The mast of our travelling robot stands on a 22 mm foot plate. Behind the mast the plate continues as two legs, each with an M16 bolt near its end. When the robot hits its end buffers at full speed, the mast tips forward and each of these bolts pulls with about 23 kN. Design the brace that ties a leg to the mast's back.

Datum: the foot's top, at the back plate's outer face; sideways, the mast's centre line. The leg runs 208 mm rearward and lies from 192 to 275 mm out. The back plate, 12 mm thick, ends at 206 mm out. The bolt is 178 mm behind the back and 247 mm out, with a 24 mm head. A weld seam already runs along the datum corner. The column's rear panel is 306 mm behind the back. 24 a year.

Beyond the mast's back, the full-width foot continues only 18 mm, so the bare leg bends over 160 mm: 23 kN x 160 mm = 3.7 kN m. On a section of 83 x 22 mm that is over 500 MPa, and mild steel would yield. An upright plate takes this moment on edge instead.

Leg and back overlap only from 192 to 206 mm out. A 12 mm plate fits there, and leaves the bolt's head free for a socket.

It is laser-cut S235, welded to both. At 400 mm high, the plate alone sees about 13 MPa at its root, and the pull enters the back over a long seam. It runs 193 mm rearward, past the bolt and 15 mm short of the leg's end, so a weld can go round its toe.

The outline tapers from 400 mm to a 24 mm toe, as the moment falls towards the bolt. A 12 mm corner cut clears the existing seam.

The model, in CadQuery:

```python
"""Mast heel. x is from the plate's own middle, which stands 200 mm out from the mast's centre line; y is from the mast's front face and z from the floor.
The brief's datum, the foot's top at the back's outer face, is at y = 342, z = 292.6."""

import cadquery as cq

GROUND = 0.2  # taken off both faces of a carriage plate
PLATE = 25 - 2 * GROUND  # the carriage plates, ground on both faces
GUIDE_45_BLOCK_HEIGHT = 70
TIE_Z = 15
TIE_T = 20
BED_Z = TIE_Z + TIE_T
BEAM = 120
SEAT_T = 21
X_RAIL_Z = BED_Z + BEAM + SEAT_T
CARRIAGE_Z = X_RAIL_Z + GUIDE_45_BLOCK_HEIGHT
CARRIAGE_TOP = CARRIAGE_Z + PLATE
MAST_DEPTH = 330
MAST_WALL = 12
MAST_FOOT_T = 22
HEEL_Y, HEEL_HEIGHT = 550, 400  # the foot's legs and their gussets reach over the rear runner blocks
MAST_Z = CARRIAGE_TOP + MAST_FOOT_T


def make_mast_heel():
    back, toe, relief = MAST_DEPTH + MAST_WALL, HEEL_Y - 15, 12
    corners = [(back + relief, 0), (toe, 0), (toe, 2 * relief), (back + 2 * relief, HEEL_HEIGHT), (back, HEEL_HEIGHT), (back, relief)]
    return (
        cq.Workplane("YZ", origin=(-MAST_WALL / 2, 0, MAST_Z))
        .polyline(corners)
        .close()
        .extrude(MAST_WALL)
    )


result = make_mast_heel()
```
